Four arms of a small multirotor meet at 45° to its axes, and this plate ties their upper faces together. From its centre, each arm offers M2.5 threads 32.5 mm out and 8 mm to either side, and 55 mm out and 10.3 mm to either side. Under full thrust each arm pushes inward with 47 N. An autopilot mount stands on top, on M3 screws at x ±9, y ±9. Each arm has a 19 x 13 mm opening, centred 43.5 mm out, and signal leads come up through the rear two. A ribbon of six 1.2 mm wires must pass up behind the centre, and a 3.6 mm cable tie at x 22.8, y 7.6. It carries no current. The yearly need is one, used outdoors in the dry.

The plate works in its own plane, so a thin stiff sheet is enough. I take 1.6 mm FR4 without copper, drilled and routed to outline by a board shop.

Material stays where the arms need it. Four lobes, 30 mm wide, end 59.5 mm from the centre, 4.5 mm beyond the outer screws. Between them the edge curves in to 46 mm. Sixteen 2.7 mm holes take the arm screws and four 3.2 mm holes the mount.

Over each arm's opening lies a slightly smaller one, 17 x 10 mm, so the leads pass. Four slots of 21 x 9 mm stand 25 mm from the centre. The rear one passes the ribbon, about 8 mm wide, and the one at the right takes the cable tie. Four further slots, 24 x 5 mm, lighten the edge and leave a 5 mm land outside them.

The model, in CadQuery:

```python
"""Top plate."""

import math

import cadquery as cq

ARM_ANGLES = (45, 135, 225, 315)  # the first two are the front, toward +y
BOARD_T = 1.6
M2_5_CLEAR = 2.7
M3_CLEAR = 3.2
INNER_SCREW, OUTER_SCREW = (32.5, 8), (55, 10.3)
ARM_SCREWS = [(x, side * y) for x, y in (INNER_SCREW, OUTER_SCREW) for side in (1, -1)]
OVAL_X = 43.5
LOBE_END, LOBE_HALF, TOP_WAIST = 59.5, 15, 46
MOUNT_SCREWS = [(x, y) for x in (-9, 9) for y in (-9, 9)]


def turned(x, y, angle):
    """A point turned about the plate's centre."""
    a = math.radians(angle)
    return (x * math.cos(a) - y * math.sin(a), x * math.sin(a) + y * math.cos(a))


def on_arms(points):
    """Points given along and across an arm, on all four arms."""
    return [turned(x, y, angle) for angle in ARM_ANGLES for x, y in points]


def top_plate_outline():
    outline = cq.Workplane("XY").moveTo(*turned(LOBE_END, -LOBE_HALF, ARM_ANGLES[0]))
    for angle in ARM_ANGLES:
        outline = outline.lineTo(*turned(LOBE_END, LOBE_HALF, angle)).threePointArc(
            turned(TOP_WAIST, 0, angle + 45), turned(LOBE_END, -LOBE_HALF, angle + 90)
        )
    return outline.close()


result = (
    top_plate_outline()
    .extrude(BOARD_T)
    .edges("|Z")
    .fillet(3)
    .polarArray(OVAL_X, 45, 360, 4)
    .slot2D(17, 10)
    .cutThruAll()
    .polarArray(TOP_WAIST - 7.5, 0, 360, 4)
    .slot2D(24, 5, 90)
    .cutThruAll()
    .polarArray(TOP_WAIST / 2 + 2, 0, 360, 4)
    .slot2D(21, 9, 90)
    .cutThruAll()
    .pushPoints(on_arms(ARM_SCREWS))
    .circle(M2_5_CLEAR / 2)
    .cutThruAll()
    .pushPoints(MOUNT_SCREWS)
    .circle(M3_CLEAR / 2)
    .cutThruAll()
)
```
